- One of a pair of parallel links between a robot arm's elbow and the small platform that carries its weeding claw.
- Ball joints at both ends, with centres 1010 mm apart. At each end a fitting takes up the first 42 mm from the ball's centre; its 28 mm plug goes inside this part and is turned to suit.
- The fittings' collars are 16 mm across.
- Load: 70 N push or pull along its axis. The joints pass on no bending.
- Every gram is swung about with each pick, so keep it light.
- Some carry a 10 mm hose or a thin lead, tied on.
- Outdoors, in sun and dew, with knocks from stones.
- 18 a year.

A link that only pushes and pulls fails by buckling, so I check that first. A 16 x 1 mm tube has 1331 mm⁴. In aluminium, over 1010 mm, it buckles at pi² x 69 000 x 1331 / 1010² = 890 N, more than twelve times the load. That margin is there for knocks and for the tied-on hose.

The tube weighs 0.12 kg. Carbon fibre would be lighter, but a stone can crack it unseen, while a dented aluminium tube shows its damage.

The length is what the fittings leave: 1010 - 2 x 42 = 926 mm. At 16 mm outside it runs flush with their collars, and the 14 mm bore leaves room for a plug and a film of adhesive. Bonding needs no cross holes, so the wall stays whole.

All the work is two saw cuts in 6061-T6 stock and black paint, with the glued ends masked.

The part in FreeCAD (millimetres):

```python
"""Forearm rod."""

import FreeCAD as App
import Part
from FreeCAD import Vector

ROD = 1010
ROD_D = 16
ROD_WALL = 1
INSERT_AT = 28
INSERT_COLLAR = 14

ROD_TUBE = ROD - 2 * (INSERT_AT + INSERT_COLLAR)
d = ROD_D
wall = ROD_WALL
length = ROD_TUBE

pipe = Part.makeCylinder(d / 2, length).cut(Part.makeCylinder(d / 2 - wall, length))

result = pipe
Part.show(result)
```
